A robot's upper body turns on a bought reducer, and this part joins the two, carries the swivel motor and encloses its gears. Heights are from the reducer's seating face.
- Reducer: 182 mm spigot, 4 mm high; six M10 screws come up through its flange on a 204 mm circle.
- Upper body: a 336 mm recess whose face is at height 14, with six M10 threads on a 310 mm circle at 0, 40, 140, 180, 235 and 305°, and an 8 mm dowel at 270°.
- Motor: face at height 46, 90 mm from the axis at 90°; pilot 110 mm, four M8 on a 145 mm circle.
- Its pinion, 40.5 mm over the tips, drives a central gear 145.5 mm across, from height 5 to 19.
- A fixed 50 mm tube passes through the centre. Grease must stay in.
- Greasing: an M6 outlet fitting on top of the gear room, at height 37, on a 116 mm circle at 190°; the reducer's 6 mm grease tube rises through the plate on a 260 mm circle at 160°.
- Cable bracket: also at height 37, two M5 screws at x -45.4, y -52.4 and x -6.8, y -42.0 (x points to 0°, y to 90°).
- Tilting moment 1,500 N m. It moves with the robot, so keep it light.
- Yearly need: 300.

One casting does all three jobs, so gear centres and seats are machined in the same piece. A356 keeps it light, and a sand mould suits 300 a year.

The gear room is a 152 mm pocket with its ceiling at height 26, which clears the gear by at least 2.6 mm round its tips and 7 mm above. Over it, a 62 mm bore takes a lip seal that runs on the fixed tube. The motor stands on a raised ring with four ears for its screws, and an O-ring recess closes its pilot. The pinion reaches the gear through a 46 mm hole.

Grease could still creep out along screws and through a joint. The bracket's two M5 threads open into the gear room: the metal over it is 11 mm thick, and a blind thread 8 mm deep would take 11.3 mm with its run-out and the drill's point. The two inner motor holes end 0.9 mm above the room's ceiling, so the drill's 2 mm point breaks through. These four screws therefore go in with sealing thread locker, and the reducer's flat joint, which has no O-ring, gets a bead of flange sealant inside its ring of screws. Whoever undoes a screw or the joint cleans it and seals it afresh.

The reducer's screws see the higher load: 4 x 1,500 / (6 x 0.204) = 4.9 kN each at the worst angle. Their threads are 17 mm deep and the screws enter by 14 mm, 1.4 diameters, since aluminium needs more depth than steel. Between ribs and ring the plate is only 13 mm thick. The upper body bears on a narrow outer land and on a pad at each screw, so little area needs facing.

CAD program (build123d, mm):

```python
"""Turntable. The reducer's seating face, height 0 in the brief, is at z = 112 here."""

import math
from typing import NamedTuple
from build123d import *

class Holes(NamedTuple):
    """A pattern of holes. Each place is a mouth, with z pointing out of the metal."""

    places: list
    d: float
    depth: float
    kind: str = "through"  # through, blind, pointed (blind, with the drill's point), flat (blind), reamed, slot (along the place's x), tapped (blind) or tapped through
    sink: tuple = (0, 0)  # counterbore: diameter, depth
    countersink: float = 0


class Seat(NamedTuple):
    """A bore that is machined in a casting, along z of a place. One with a lead-in is a fit."""

    at: Location
    d: float
    mouth: float
    floor: float
    cored: float = 0  # the hole as cast
    lead: float = 0.5


class Gear(NamedTuple):
    module: float
    teeth: int
    z: tuple  # the face, from and to

    @property
    def tip(self):
        return self.module * (self.teeth + 2)


class Plug(NamedTuple):
    """A keyed angle plug with a coupling nut: z runs out of its socket's mouth, and its cable leaves along x."""

    thread: float
    d: float
    rise: float  # from the mouth to the cable
    leg: float
    cable: float


class Motor(NamedTuple):
    """An AC servo motor: the mounting face is z = 0, the shaft points to -z, the sockets to -y."""

    flange: float
    plate: float
    pilot: float
    circle: float
    screw: float
    body: float
    length: float
    cap: tuple  # encoder cap: diameter, length
    shaft: tuple  # diameter, length
    key: tuple  # width, length, depth in the shaft
    tap: tuple  # the thread in the shaft's end, and its depth
    plugs: tuple  # power, encoder
    cap_corner: float = 0  # a square cap has its corners cut off by this much; 0 is a round one


def spaced(count, first=0):
    return [first + 360 * k / count for k in range(count)]


def circle_of(diameter, angles, z=0, down=False, on=Location()):
    """Places on a bolt circle at height z, looking up or down."""
    return [on * Rot(0, 0, a) * Pos(diameter / 2, 0, z) * Rot(180 * down, 0, 0) for a in angles]


PITCH = {3: 0.5, 4: 0.7, 5: 0.8, 6: 1, 8: 1.25, 10: 1.5, 12: 1.75, 16: 2}
CLEAR = {3: 3.4, 4: 4.5, 5: 5.5, 6: 6.6, 8: 9, 10: 11, 16: 18}
DRAFT = 1.5
BLEND = 3
SLIP = 0.04  # a pilot is this much under its bore
WIDE_SLIP = 0.18  # and this much on a diameter over 120
SLOT_PLAY = (1, 0.02)  # a dowel that only clocks a part slides into a slot, this much longer and wider, that points at the pilot or at the other dowel
MAIN_PLUG = Plug(23, 27, 21, 38, 10)
ENCODER_PLUG = Plug(17, 21, 18, 32, 6.5)
MAIN_MOTOR = Motor(130, 12, 110, 145, 8, 128, 106, (92, 44), (19, 40), (6, 25, 3.5), (6, 16), (MAIN_PLUG, ENCODER_PLUG))
PILOT_HEIGHT = 3
PILOT_RECESS = (4.4, 1.15)
TUBE_SEAL = (50, 62, 7)
LINK_DOWEL = (8, 16)
CABLE_TUBE_D = TUBE_SEAL[0]
SHEET = 2
CASE_BODY = 182
CASE_CIRCLE = 204
CASE_Z = (55, 96, 112, 116)  # underside, flange from and to, top
CENTRE_GEAR = Gear(1.5, 95, (117, 131))
SWIVEL_PINION = Gear(1.5, 25, (25, 40))  # down from the motor's face
SWIVEL_CENTRES = CENTRE_GEAR.module * (CENTRE_GEAR.teeth + SWIVEL_PINION.teeth) / 2
TABLE_RADIUS, TABLE_PLAY, TABLE_TOP = 168, 0.3, 126
GEAR_ROOM = (152, 138)  # diameter, ceiling
TABLE_HUMP = (87, 149)  # radius, top
MOTOR_1_FACE, MOTOR_1_RING, MOTOR_1_WELL, PINION_HOLE = 158, 63, (94, 130), (46, 116.5)
MOTOR_1_AT = Pos(0, SWIVEL_CENTRES, MOTOR_1_FACE)
TABLE_CIRCLE, TABLE_ANGLES = 310, (0, 40, 140, 180, 235, 305)
TABLE_HOLES = Holes(circle_of(TABLE_CIRCLE, TABLE_ANGLES, CASE_Z[2], True), CLEAR[10], TABLE_TOP - CASE_Z[2])
# The harness bracket's holes and the two inner motor holes open into the gear room: their screws go in with sealing thread locker. The reducer's flat joint gets flange sealant
CASE_TAPS = Holes(circle_of(CASE_CIRCLE, spaced(6), CASE_Z[2], True), 10, 17, "tapped")
MOTOR_1_TAPS = Holes(circle_of(MAIN_MOTOR.circle, spaced(4, 45), on=MOTOR_1_AT), 8, 16, "tapped")
TABLE_DOWEL_ANGLE = 270
TABLE_DOWEL_HOLE = Holes(circle_of(TABLE_CIRCLE, [TABLE_DOWEL_ANGLE], CASE_Z[2], True), LINK_DOWEL[0], TABLE_TOP - CASE_Z[2], "reamed")
GREASE_ANGLE = 160
TABLE_OUTLET = Holes(circle_of(116, [190], TABLE_HUMP[1]), 6, TABLE_HUMP[1] - GEAR_ROOM[1], "tapped through")
TABLE_PASSAGE = Holes(circle_of(260, [GREASE_ANGLE], TABLE_TOP), 10, TABLE_TOP - CASE_Z[2])
HARNESS_AT = Pos(-24, -86, TABLE_HUMP[1]) * Rot(0, 0, -75)
HARNESS_FOOT = Holes([Pos(-38, y, SHEET) for y in (-12, 28)], CLEAR[5], SHEET)
HARNESS_TAPS = Holes([HARNESS_AT * p * Pos(0, 0, -SHEET) for p in HARNESS_FOOT.places], 5, TABLE_HUMP[1] - GEAR_ROOM[1], "tapped through")
TABLE_LAND = 163  # the swivel body sits outside this radius, and on a pad at each screw
TABLE_SEATS = {
    "reducer seat": [Seat(Location(), CASE_BODY + WIDE_SLIP, CASE_Z[2], PINION_HOLE[1], GEAR_ROOM[0] - 2)],
    "seal seat": [Seat(Location(), TUBE_SEAL[1], GEAR_ROOM[1], GEAR_ROOM[1] + TUBE_SEAL[2])],
    "tube clearance": [Seat(Location(), CABLE_TUBE_D + 4, MOTOR_1_FACE, GEAR_ROOM[1] + TUBE_SEAL[2] - 1, lead=0)],
    "O-ring's recess": [Seat(MOTOR_1_AT, MAIN_MOTOR.pilot + PILOT_RECESS[0], 0, -PILOT_RECESS[1], MOTOR_1_WELL[0] - 8, 0)],
    "motor pilot": [Seat(MOTOR_1_AT, MAIN_MOTOR.pilot + SLIP, -PILOT_RECESS[1], -PILOT_HEIGHT - 1, MOTOR_1_WELL[0] - 8, 0.3)],
    "pinion clearance": [Seat(Pos(0, SWIVEL_CENTRES, 0), PINION_HOLE[0], GEAR_ROOM[1] + 4, PINION_HOLE[1], lead=0)],
}


def half_section(points):
    """A sketch of (radius, z) corners, to be revolved about z."""
    return Face(Wire.make_polygon([(r, 0, z) for r, z in points]))


def bore(seats):
    for at, d, mouth, floor, _, lead in sum(seats.values(), []):
        out = math.copysign(1, mouth - floor)
        mouth_corners = [(d / 2, mouth - out * lead), (d / 2 + lead, mouth)] if lead else [(d / 2, mouth)]
        add(at * Solid.revolve(half_section([(0, floor), (d / 2, floor), *mouth_corners, (0, mouth)]), 360, Axis.Z), mode=Mode.SUBTRACT)


def boss(at, radius, z0, z1, edge=0, mode=Mode.ADD):
    """A cast boss that narrows from z0 toward z1."""
    top = radius - abs(z1 - z0) * math.tan(math.radians(DRAFT))
    sketch = half_section([(0, z0), (radius, z0), (top, z1), (0, z1)])
    if edge:
        sketch = sketch.fillet_2d(edge, [v for v in sketch.vertices() if v.X > 1 and abs(v.Z - z1) < 1e-6])
    add(at * Solid.revolve(sketch, 360, Axis.Z), mode=mode)


def slot_outline(width):
    radius = (width + SLOT_PLAY[1]) / 2
    return Pos(-SLOT_PLAY[0] / 2, 0, 0) * lozenge(radius, radius, SLOT_PLAY[0])


def drill(*patterns):
    for holes in patterns:
        with Locations(*holes.places):
            down = (Align.CENTER, Align.CENTER, Align.MAX)
            if holes.kind == "pointed":
                add(Solid.revolve(half_section([(0, 0), (0, -holes.depth - 0.3 * holes.d), (holes.d / 2, -holes.depth), (holes.d / 2, 0)]), 360, Axis.Z), mode=Mode.SUBTRACT)
                continue
            if holes.kind == "slot":
                add(Solid.extrude(slot_outline(holes.d), (0, 0, -holes.depth)), mode=Mode.SUBTRACT)
                continue
            Cylinder(holes.d / 2, holes.depth, align=down, mode=Mode.SUBTRACT)
            if holes.kind == "tapped":
                Cylinder((holes.d - PITCH[holes.d]) / 2, holes.depth + 2.5 * PITCH[holes.d], align=down, mode=Mode.SUBTRACT)
            if holes.sink[0]:
                Cylinder(holes.sink[0] / 2, holes.sink[1], align=down, mode=Mode.SUBTRACT)
            if holes.countersink:
                Cone(holes.d / 2, holes.countersink / 2, (holes.countersink - holes.d) / 2, align=down, mode=Mode.SUBTRACT)


def lozenge(r0, r1, length):
    """Two circles on the x axis and the tangents between them."""
    sine = (r0 - r1) / length
    a, b = ([Vector(x + r * sine, side * r * math.sqrt(1 - sine**2)) for side in (-1, 1)] for x, r in ((0, r0), (length, r1)))
    return Face(Wire([Edge.make_line(a[0], b[0]), Edge.make_three_point_arc(b[0], (length + r1, 0), b[1]), Edge.make_line(b[1], a[1]), Edge.make_three_point_arc(a[1], (-r0, 0), a[0])]))


def drafted(sketch, z0, z1, edge=0):
    """A sketch drawn from z0 to z1 with draft, its far edge rounded."""
    solid = Solid.extrude_taper(sketch, (0, 0, abs(z1 - z0)), DRAFT)
    if edge:
        solid = solid.fillet(edge, solid.faces().sort_by(Axis.Z)[-1].edges())
    return Pos(0, 0, z0) * (solid if z1 > z0 else solid.mirror(Plane.XY))


def blend(casting, radius, where=lambda spot: True):
    """Rounds the inside corners of the casting so far, all of them or those whose middle lies where asked."""
    solid, sides = casting.part.solid(), {}
    for face in solid.faces():
        for edge in face.edges():
            sides.setdefault(edge, []).append(face)
    corners = []
    for edge, faces in sides.items():
        spot = edge @ 0.5
        apart = faces[0].normal_at(spot) - faces[-1].normal_at(spot)
        if where(spot) and apart.length > 0.3 and solid.is_inside(spot + apart.normalized() * 0.2):
            corners.append(edge)
    fillet(corners, radius)


def table_casting(stock=0):
    """The turntable carries the swivel body, motor 1 and the gear room."""
    with BuildPart() as table:
        low, top, rim = CASE_Z[2] - stock, TABLE_TOP + stock, TABLE_RADIUS - TABLE_PLAY / 2 + stock
        revolve(half_section([(0, low), (rim + stock / 5, low), (rim, top), (TABLE_LAND + 0.5, top), (TABLE_LAND, TABLE_TOP - 1), (0, TABLE_TOP - 1)]), Axis.Z)
        for place in TABLE_HOLES.places + TABLE_DOWEL_HOLE.places:
            boss(Pos(place.position.X, place.position.Y, 0), 11, TABLE_TOP - 2, top)
        boss(Location(), TABLE_HUMP[0], TABLE_TOP - 2, TABLE_HUMP[1], 5)
        boss(Pos(0, SWIVEL_CENTRES, 0), MOTOR_1_RING, TABLE_TOP - 2, MOTOR_1_FACE + stock)
        for angle in spaced(4, 45):
            add(Pos(0, SWIVEL_CENTRES, 0) * Rot(0, 0, angle) * Pos(MAIN_MOTOR.circle / 2 - 20, 0, 0) * drafted(lozenge(18, 11, 20), TABLE_TOP - 2, MOTOR_1_FACE + stock))
        for angle in (0, 180, 240, 300):  # the other two of the reducer's threads lie under the motor's ring
            add(Rot(0, 0, angle) * Pos(CASE_CIRCLE / 2 - 24, 0, 0) * drafted(lozenge(20, 13, 24), TABLE_TOP - 2, GEAR_ROOM[1], 3))
        blend(table, BLEND, lambda spot: math.hypot(spot.X, spot.Y) < TABLE_CIRCLE / 2 - 20)
        boss(Pos(0, SWIVEL_CENTRES, 0), MOTOR_1_WELL[0] / 2 - 3, MOTOR_1_FACE + 3, MOTOR_1_WELL[1], 4, Mode.SUBTRACT)
        boss(Location(), GEAR_ROOM[0] / 2, CASE_Z[2] - 3, GEAR_ROOM[1], 2, Mode.SUBTRACT)
    return table.part


with BuildPart() as table:
    add(table_casting())
    bore(TABLE_SEATS)
    drill(TABLE_HOLES, CASE_TAPS, MOTOR_1_TAPS, TABLE_DOWEL_HOLE, TABLE_OUTLET, TABLE_PASSAGE, HARNESS_TAPS)

result = table.part
```
